Design the body of a 125 g indoor teaching quadcopter, 300 a year, built without tools and dropped from desks. From the floor's centre, nose +y, it holds four upright motors (8.5 x 20 mm, axes at x, y = ±43, rear faces at z = 2.4, leads from below, 0.48 N thrust, 2.5 mN m); a 1 mm board entering from the rear (underside z = 18.2, 24.4 wide over y = ±13, a shielded Wi-Fi controller beneath it, behind y = 7.6, a 15 mm tongue with downward sensors to y = -25, 0.5 mm edge bumps at y = -8.5); and a 59 x 25 x 10 mm battery lying across, top at z = 13, on a 10 x 1 mm strap. Guards lie on z = 20 and snap 4.8 mm deep behind each motor, with 7.3 mm bodies and barbs 8.5 mm across; a cap's 4 mm hooks grip at x = ±14, y = -10, z = 17 and under the board at y = 9, plugs enter at the front (x = ±8.5) and right (y = -2.9), and a camera hangs ahead of the battery on an M3 cross screw.

Everything clips to one part, so I print it in one piece in PETG, feet up: the arms then bend along their layers, while the deck and ribs stand on supports.

Each arm is a slot between 2 mm walls under a 1.4 mm flange. The slot narrows to a 7.7 mm throat and an 8.4 mm seat, which the can springs open; walls of 1.5 mm there make it give. A C-shaped foot cups the motor's tail and leaves 5 mm for the leads. Thrust is no problem: 0.48 N x 41 mm on two 2 x 7 mm walls is 0.6 MPa. Twist in a one-foot landing is the weak case.

Lugs under the flanges back up the guards. The board's grooves have 30° wedges, 0.15 mm tight each side, that lift it against the lips. The deck is 1.4 mm under the strap, 2.4 mm beside it and 3.6 mm at the front beam. Two skids reach to 0.8 mm above the floor, ahead of the battery, and take the camera's screw.

The model, in build123d:

```python
"""Frame."""

import functools
import math
from build123d import *

ROTOR_PITCH = 86
ARM = ROTOR_PITCH / math.sqrt(2)  # centre to motor axis
ARM_ANGLES = (135, 45, -45, -135)  # front left, front right, rear right, rear left
MOTOR_D = 8.5
MOTOR_Z = 2.4  # rear face above the floor
END_CAP_CHAMFER = 0.4
FRAME_H, WALL, TIP_WALL = 20, 2, 1.5
THIN_L, THINNING_L = 6, 18  # behind the motor's axis: the walls' springy end, and where they reach full thickness
SEAT_D = 8.4  # prints 0.1 to 0.2 smaller; the can springs it open
TIP_R = SEAT_D / 2 + TIP_WALL
ARM_TAPER, CROTCH_R = 4.8, 4.5
FLANGE_W, FLANGE_T = 3.6, 1.4
THROAT = 7.7  # between the flanges, behind the motor
STOP_L, STOP_RAMP, STOP_PLAY = 2.5, 4, 0.2  # lugs under the flanges, behind the guard's retainer
FLOOR_Z, FLOOR_T = 13, 1.4  # the strapped cell hangs 2 clear of the floor
FLOOR_TOP = FLOOR_Z + FLOOR_T
DECK_T, DECK_REAR = 2.4, -11.4  # the deck beside the strap
BEAM_T, BEAM_REAR = 3.6, 7.6  # cross-beam ahead of the controller
SKID_X, SKID_T, SKID_REAR, SKID_FRONT, SKID_Z = 7.3, 2.6, 13, 19, 0.8
MOUNT_D, MOUNT_Z = 3.2, 6  # through both skids, for a camera on an M3 screw
FLAT_R, TIP_Z = 28, 9  # the walls deepen from this radius out to the motor
FOOT_H, FOOT_REACH, FOOT_GAP, LEDGE_R = 3, 3.2, 5, 2.9
BAY_X, RAIL_X, RAIL_BEND_R, RAIL_FRONT = 11.6, 14, 7, 3.5
BAY_FRONT = 12.5
FLOOR_FRONT, FLOOR_REAR = 14, -13.4
STRUT = ((4.8, FLOOR_REAR), (8.8, -20), (13, -25.6))  # edge of the sensors' bay
GUSSET = 1.4
RIB_W = 1.6
FRONT_RIB, REAR_RIB = ((10, 13.3), (26, 17.7)), ((13, -18.7), (24, -12.8))
SLOT_L, SLOT_W, SLOT_Y = 11.5, 1.8, 10.5  # for the strap
BOARD_W = 24.4
BOARD_L = 26
BOARD_T = 1
BUMP_Y, BUMP_H, BUMP_R = -8.5, 0.5, 1.5
BOARD_Z, BOARD_PLAY = FRAME_H - 1.8, 0.2
WEDGE_GRIP, WEDGE_ANGLE = 0.15, 30  # the board springs each rail out by so much, on a flank that leans so far from upright
WEDGE_Y, WEDGE_L, WEDGE_RAMP = -3.5, 3, 2.5
SH_PITCH = 1
SH_NOSE_L = 3
SH_GRIP_L = 2
SH_WAY, SH_ROOM = SH_NOSE_L + SH_GRIP_L + 0.4, 0.4  # free length before a socket's mouth, and room beside it
MOTOR_SOCKET_X, MOTOR_SOCKET_Y = 8.5, 12.2
MOTOR_SOCKETS = [(-MOTOR_SOCKET_X, MOTOR_SOCKET_Y, 180), (MOTOR_SOCKET_X, MOTOR_SOCKET_Y, 180),
                 (MOTOR_SOCKET_X, -MOTOR_SOCKET_Y, 0), (-MOTOR_SOCKET_X, -MOTOR_SOCKET_Y, 0)]
ACCESSORY_SOCKETS = [(-5.8, 0, -90), (11.3, -2.9, 90), (-5.9, -19.5, -90), (5.9, -19.5, 90)]
HOOK_W = 4
REAR_HOOK_Y = -10
REAR_HOOK_Z = FRAME_H - 3
HOOK_RAMP, HOOK_LAND = 0.4, 0.4  # each rail slopes in by so much, from a land above its notch
RETAINER_BACK = 5.2
RETAINER_H = 4.8
HANGING = (Align.CENTER, Align.CENTER, Align.MAX)


def polar(radius, angle):
    return radius * math.cos(math.radians(angle)), radius * math.sin(math.radians(angle))


def both_sides(points):
    """A closed outline from its right half."""
    return [*points, *((-x, y) for x, y in reversed(points) if x)]


def bar(ends, width):
    """A straight bar with round ends."""
    a, b = map(Vector, ends)
    with BuildSketch() as sketch:
        with Locations((a + b) / 2):
            SlotCenterToCenter((b - a).length, width, rotation=math.degrees(math.atan2(b.Y - a.Y, b.X - a.X)))
    return sketch.sketch


def arm_half_width(along, inset):
    taper = math.radians(ARM_TAPER)
    return (TIP_R - inset) / math.cos(taper) + (ARM - along) * math.tan(taper)


def arm_plan(inset):
    """One tapered arm along x, smaller all round by inset."""
    x, y = polar(TIP_R - inset, 90 - ARM_TAPER)
    root = arm_half_width(0, inset)
    with BuildSketch() as plan:
        with BuildLine():
            Polyline((ARM + x, y), (0, root), (0, -root), (ARM + x, -y))
            ThreePointArc((ARM + x, -y), (ARM + TIP_R - inset, 0), (ARM + x, y))
        make_face()
    return plan.sketch


def wall_opening():
    """The slot between an arm's walls, which thin out toward the motor's seat."""
    knees = [(along, arm_half_width(along, wall)) for along, wall in ((ARM - THIN_L, TIP_WALL), (ARM - THINNING_L, WALL), (0, WALL))]
    with BuildSketch() as plan:
        Polygon((0, 0), (ARM, 0), (ARM, SEAT_D / 2), *knees, align=None)
        mirror(about=Plane.XZ)
        with Locations((ARM, 0)):
            Circle(SEAT_D / 2)
    return plan.sketch


def flange_opening():
    """The slot between an arm's flanges: wide at the root, then a parallel throat that ends in the motor's seat."""
    root = arm_half_width(0, FLANGE_W)
    knee = (root - THROAT / 2) / math.tan(math.radians(ARM_TAPER))
    with BuildSketch() as plan:
        Polygon((0, -root), (knee, -THROAT / 2), (ARM, -THROAT / 2), (ARM, THROAT / 2), (knee, THROAT / 2), (0, root), align=None)
        with Locations((ARM, 0)):
            Circle(SEAT_D / 2)
    return plan.sketch


def arm_slots(slot, bend):
    """The slots of all four arms; the rear ones end at the board's rails."""
    with BuildSketch() as right:
        add(slot, rotation=ARM_ANGLES[2])
        Rectangle(2 * RAIL_X, 2 * ROTOR_PITCH, mode=Mode.SUBTRACT)
        fillet(right.vertices().group_by(Axis.X)[0].sort_by(Axis.Y)[0], bend)
    with BuildSketch() as front:
        add(slot, rotation=ARM_ANGLES[1])
        Rectangle(2 * ROTOR_PITCH, 2 * RAIL_FRONT, mode=Mode.SUBTRACT)
        Rectangle(2 * WALL, 2 * ROTOR_PITCH, mode=Mode.SUBTRACT)
    with BuildSketch() as slots:
        add([right.sketch, front.sketch])
        mirror(about=Plane.YZ)
    return slots.sketch


def frame_plan():
    """The X, open at the rear for the board."""
    with BuildSketch() as plan:
        for angle in ARM_ANGLES:
            add(arm_plan(0), rotation=angle)
        fillet(plan.vertices().sort_by_distance((0, 0, 0))[:4], CROTCH_R)
        with Locations((0, BAY_FRONT)):
            Rectangle(2 * BAY_X, ROTOR_PITCH, align=(Align.CENTER, Align.MAX), mode=Mode.SUBTRACT)
        fillet([v for v in plan.vertices() if abs(abs(v.X) - BAY_X) < 0.01 and v.Y < 0], RAIL_BEND_R)
    return plan.sketch


def floor_plan():
    """The deck that the cell is strapped to, with the struts beside the sensors' bay and the arms' cross-ribs."""
    rail = (BAY_X + RAIL_X) / 2
    with BuildSketch() as plan:
        Polygon(*both_sides([*STRUT, (rail, RAIL_FRONT), (BAY_X, RAIL_FRONT), (BAY_X, FLOOR_FRONT)]), align=None)
        fillet([v for v in plan.vertices() if abs(v.Y - FLOOR_REAR) < 0.01], 3)
        for side in (-1, 1):
            for rib in (FRONT_RIB, REAR_RIB):
                add(bar([(side * x, y) for x, y in rib], RIB_W))
            Polygon((side * 7.2, FLOOR_REAR), (side * (BAY_X - GUSSET), FLOOR_REAR), (side * (BAY_X - GUSSET), -18), align=None, mode=Mode.SUBTRACT)
    with BuildSketch() as within:
        for angle in ARM_ANGLES:
            add(arm_plan(0.2), rotation=angle)
        Rectangle(2 * rail, 2 * FLOOR_FRONT)
        add(plan.sketch, mode=Mode.INTERSECT)
    return within.sketch


def deck():
    """The thick middle of the floor and the beam across its front, which tie the rails to each other and to the nose"""
    rail, skid = BAY_X + 0.4, SKID_X + SKID_T / 2
    with BuildPart() as part:
        with BuildSketch(Plane.XY.offset(FLOOR_Z)):
            Polygon(*both_sides([STRUT[0], (BAY_X - GUSSET, DECK_REAR), (rail, DECK_REAR), (rail, RAIL_FRONT - WALL),
                                 (RAIL_X, RAIL_FRONT), (RAIL_X, BEAM_REAR), (BAY_X, FLOOR_FRONT)]), align=None)
        extrude(amount=DECK_T, dir=(0, 0, 1))
        with BuildSketch(Plane.XY.offset(FLOOR_Z)):
            Polygon(*both_sides([(BAY_X, BEAM_REAR), (BAY_X, FLOOR_FRONT), (skid, SKID_FRONT), (skid - SKID_T, SKID_FRONT), (0, FLOOR_FRONT)]), align=None)
        extrude(amount=BEAM_T, dir=(0, 0, 1))
        # The strap lies sunk in a channel. This is open to the rear, where the controller's shield comes in with the board
        with Locations((0, SLOT_Y, FLOOR_TOP)):
            Box(SLOT_L, SLOT_Y - FLOOR_REAR, BEAM_T, align=(Align.CENTER, Align.MAX, Align.MIN), mode=Mode.SUBTRACT)
    return part.part


def skids():
    """Two fins ahead of the cell. They keep it square, meet the floor before it in a hard landing, and carry a camera"""
    with BuildPart() as part:
        with BuildSketch(Plane.YZ.offset(SKID_X), Plane.YZ.offset(-SKID_X)) as side:
            Polygon((SKID_REAR, SKID_Z), (SKID_FRONT, SKID_Z), (SKID_FRONT, FLOOR_Z), (SKID_REAR, FLOOR_Z), align=None)
            fillet(side.vertices().group_by(Axis.Y)[0], 2)
            with Locations(((SKID_REAR + SKID_FRONT) / 2, MOUNT_Z)):
                Circle(MOUNT_D / 2, mode=Mode.SUBTRACT)
        extrude(amount=SKID_T / 2, both=True)
    return part.part


def wedges():
    """A leaning flank in each groove. The sprung rails grip the board's edges on them and lift it against the lips, without play"""
    low, lean = BOARD_Z - BOARD_PLAY, math.tan(math.radians(WEDGE_ANGLE))
    with BuildPart() as part:
        for y, grip in ((WEDGE_Y - WEDGE_RAMP, -BOARD_PLAY), (WEDGE_Y, WEDGE_GRIP), (WEDGE_Y + WEDGE_L, WEDGE_GRIP)):
            toe = BOARD_W / 2 - grip - BOARD_PLAY * lean
            with BuildSketch(Plane.XZ.offset(-y)):
                Polygon((toe, low), (RAIL_X - 1, low), (RAIL_X - 1, low + 0.6), (toe + 0.6 * lean, low + 0.6), align=None)
        loft(ruled=True)
        mirror(about=Plane.YZ)
    return part.part


def guard_stops():
    """Two lugs under an arm's flanges, flush with the throat, that the retainer's barbs stand against; placed like the foot"""
    face = RETAINER_BACK + STOP_PLAY
    back, end = (arm_half_width(ARM - x, TIP_WALL / 2) for x in (face, face + STOP_L + STOP_RAMP))
    with BuildPart() as part:
        with BuildSketch(Plane.XY.offset(FRAME_H - RETAINER_H)):
            Polygon((-face, back), (-face - STOP_L - STOP_RAMP, end), (-face - STOP_L, THROAT / 2), (-face, THROAT / 2), align=None)
            mirror(about=Plane.XZ)
        extrude(amount=RETAINER_H - FLANGE_T, dir=(0, 0, 1))
    return part.part


def foot():
    """The half shell under an arm's end, and the C that cups the motor's tail; the motor's axis is z, the arm comes from -x."""
    inner, outer = MOTOR_D / 2 + 0.05, TIP_R - 0.05
    ledge_z = MOTOR_Z + END_CAP_CHAMFER - MOTOR_D / 2 + LEDGE_R
    with BuildPart() as part:
        with BuildSketch(Plane.XZ):
            Polygon((LEDGE_R, 0), (outer - 0.6, 0), (outer, 0.6), (outer, FLOOR_Z), (inner, FLOOR_Z), (inner, ledge_z + inner - LEDGE_R),
                    (LEDGE_R, ledge_z), align=None)
        revolve(axis=Axis.Z)
        with BuildSketch(Plane.XZ):
            Polygon((-2 * TIP_R, 0), (-FOOT_REACH, 0), (-FOOT_REACH, FOOT_H), (0.6, FOOT_H + FOOT_REACH + 0.6), (0.6, FLOOR_Z), (-2 * TIP_R, FLOOR_Z), align=None)
        extrude(amount=TIP_R, both=True, mode=Mode.SUBTRACT)
        Box(TIP_R, FOOT_GAP, 2 * TIP_Z, align=(Align.MAX, Align.CENTER, Align.CENTER), mode=Mode.SUBTRACT)  # way out for the leads
    return part.part


@functools.cache
def make_frame():
    groove_x, groove_h = BOARD_W / 2 + BOARD_PLAY, BOARD_T + BOARD_PLAY
    with BuildPart() as frame:
        extrude(frame_plan().moved(Location((0, 0, TIP_Z))), FRAME_H - TIP_Z, dir=(0, 0, 1))
        chamfer(frame.edges().group_by(Axis.Z)[-1], 0.3)
        # Slotted arms: thin walls under a wide flange
        extrude(arm_slots(wall_opening(), RAIL_BEND_R - 2), FRAME_H - FLANGE_T, dir=(0, 0, 1), mode=Mode.SUBTRACT)
        extrude(arm_slots(flange_opening(), RAIL_BEND_R - 1), FRAME_H, dir=(0, 0, 1), mode=Mode.SUBTRACT)
        # Room for the cell: the walls are shallow in the middle
        with BuildSketch(Plane.XZ):
            Polygon((0, TIP_Z), (ARM - 1, TIP_Z), (FLAT_R, FLOOR_Z), (0, FLOOR_Z), align=None)
        revolve(axis=Axis.Z, mode=Mode.SUBTRACT)
        with Locations(*[Location((*polar(ARM, angle), 0), angle) for angle in ARM_ANGLES]):
            add([foot(), guard_stops()])
        extrude(floor_plan().moved(Location((0, 0, FLOOR_Z))), FLOOR_T, dir=(0, 0, 1))
        with BuildSketch(Plane.XZ.offset(-RAIL_FRONT)):
            Polygon((BAY_X - GUSSET, FLOOR_TOP), (BAY_X + 0.4, FLOOR_TOP), (BAY_X + 0.4, FLOOR_TOP + GUSSET + 0.4), align=None)
            mirror(about=Plane.YZ)
        extrude(amount=RAIL_FRONT - STRUT[1][1] + 1)
        add([deck(), skids()])
        # Slots for the strap, eased below where it bends round the cell
        with BuildSketch(Plane.XY.offset(FLOOR_Z)):
            with GridLocations(0, 2 * SLOT_Y, 1, 2):
                RectangleRounded(SLOT_L, SLOT_W, 0.6)
        extrude(amount=BEAM_T, mode=Mode.SUBTRACT)
        with BuildSketch(Plane.YZ):
            Polygon((SLOT_Y, FLOOR_Z), (SLOT_Y + SLOT_W / 2 + 0.6, FLOOR_Z), (SLOT_Y, FLOOR_Z + SLOT_W / 2 + 0.6), align=None)
            mirror(about=Plane.YZ)
        extrude(amount=SLOT_L / 2 - 0.5, both=True, mode=Mode.SUBTRACT)
        # Grooves for the board, with notches for the bumps on its edges
        with BuildSketch(Plane.XY.offset(BOARD_Z - BOARD_PLAY)):
            with Locations((0, BOARD_L / 2 + BOARD_PLAY)):
                Rectangle(2 * groove_x, ROTOR_PITCH / 2, align=(Align.CENTER, Align.MAX))
            with GridLocations(BOARD_W + 2 * (BUMP_H - BUMP_R), 0, 2, 1), Locations((0, BUMP_Y)):
                Circle(BUMP_R + 0.1)
        extrude(amount=groove_h, mode=Mode.SUBTRACT)
        add(wedges())
        # Reliefs in the flanges, so that the front plugs and the right side plug go in and out with the board at home;
        # the side one shows beside the cap
        for (x, y, turn), poles in zip([*MOTOR_SOCKETS[:2], ACCESSORY_SOCKETS[1]], (3, 3, 4)):
            with Locations(Location((x, y, FRAME_H - FLANGE_T), turn)):
                Box((poles + 2) * SH_PITCH + 2 * SH_ROOM, SH_WAY, FRAME_H, align=(Align.CENTER, Align.MAX, Align.MIN), mode=Mode.SUBTRACT)
        # Notches for the cap's rear hooks
        with Locations((RAIL_X, REAR_HOOK_Y, REAR_HOOK_Z), (-RAIL_X, REAR_HOOK_Y, REAR_HOOK_Z)):
            Box(1, HOOK_W + 0.4, 1.6, align=HANGING, mode=Mode.SUBTRACT)
        # Ramps lead the hooks to the notches, and keep the rails' tops off them when the wedged board leans the rails out
        with BuildSketch(Plane.XZ.offset(-REAR_HOOK_Y)):
            Polygon((RAIL_X, REAR_HOOK_Z + HOOK_LAND), (RAIL_X, FRAME_H), (RAIL_X - HOOK_RAMP, FRAME_H), align=None)
            mirror(about=Plane.YZ)
        extrude(amount=HOOK_W / 2 + 0.2, both=True, mode=Mode.SUBTRACT)
    return frame.part


result = make_frame()
```
